A resin-filled pump motor in seawater needs its open end closed for good, and the closure also carries a cage that the user turns by hand. Take the face against the resin as datum. The ABS housing offers a seat 39.2 mm across and 2 mm deep, with a 14 mm nose standing through its middle. The cage's sleeve is 33.2 mm across, starts 4.2 mm out and has a 34.6 mm bead at 19.1 mm, which must stay outside. A rubber collar stretches over the outside from 2 mm outward: its free bore is 37 mm, with an inward bead of 35.4 mm bore, about 3 mm wide, at its inner end. Near its outer end a lip of 31.6 mm bore grips the sleeve behind the cage's bead and holds the cage in. The cage is pulled off by hand at up to 40 N. 20,000 a year.

The cover has to fuse to an ABS housing, so it is ABS too, injection moulded and welded into the seat. It is a 2 mm disc, 39.1 mm across, with a 14.3 mm hole that clears the nose, and a ring 17 mm long that forms the socket. The hole leaves a gap of 0.15 mm all round the nose, which the weld in the seat does not close, so left open it would let seawater reach the face of the resin there. Once the cover is welded in, the motor stands with this end up and thin epoxy is run into the gap from one point, so that the air escapes ahead of it. The epoxy fills the gap over its full 2 mm depth, level with the socket's floor, and is kept out of the nose's bore.

The socket's bore is 33.4 mm at the floor and opens to 33.7 mm with the draft, so the 33.2 mm sleeve turns freely. The ring ends at 19 mm, just short of the cage's bead.

Outside, the ring is 38 mm across, which stretches the collar by 1 mm. A groove 36.4 mm across at its foot takes the collar's bead, so pulling the cage does not drag the collar off. About 1.5 mm of wall is left under the groove. The groove would lock the piece on an axial pull, so the mould parts along the axis, with cores for socket and back.

The part in FreeCAD (millimetres):

```python
"""Motor cover. Closes the stator room and carries the right cage."""

from math import radians, tan
import FreeCAD as App
import Part
from FreeCAD import Vector

DRAFT = 0.5
SLOPE = tan(radians(DRAFT))
WALL = 2
COVER_R = 19.6
SPIGOT_R, SPIGOT_L, GROOVE_R, GROOVE_W, SOCKET_R = 19, 17, 18.2, 3, 16.72  # under the collars
NOSE_R = 7


def spigot(way, at):
    """Outline of a motor end, from its shoulder round to the floor of its socket."""
    steps = [(GROOVE_R, 0.1), (GROOVE_R, GROOVE_W), (SPIGOT_R, GROOVE_W + 0.2), (SPIGOT_R, SPIGOT_L - 1),
             (SPIGOT_R - 0.6, SPIGOT_L), (SOCKET_R + SPIGOT_L * SLOPE, SPIGOT_L), (SOCKET_R, 0)]
    return [(r, at + way * z) for r, z in steps]


# The gap of 0.15 round the nose is filled with epoxy after welding
outline = [(NOSE_R + 0.15, 0), (COVER_R - 0.05, 0), (COVER_R - 0.05, WALL - 0.05), *spigot(1, WALL), (NOSE_R + 0.15, WALL)]

profile = Part.makePolygon([Vector(r, 0, z) for r, z in outline + outline[:1]])
result = Part.Face(profile).revolve(Vector(0, 0, 0), Vector(0, 0, 1), 360)
Part.show(result)
```
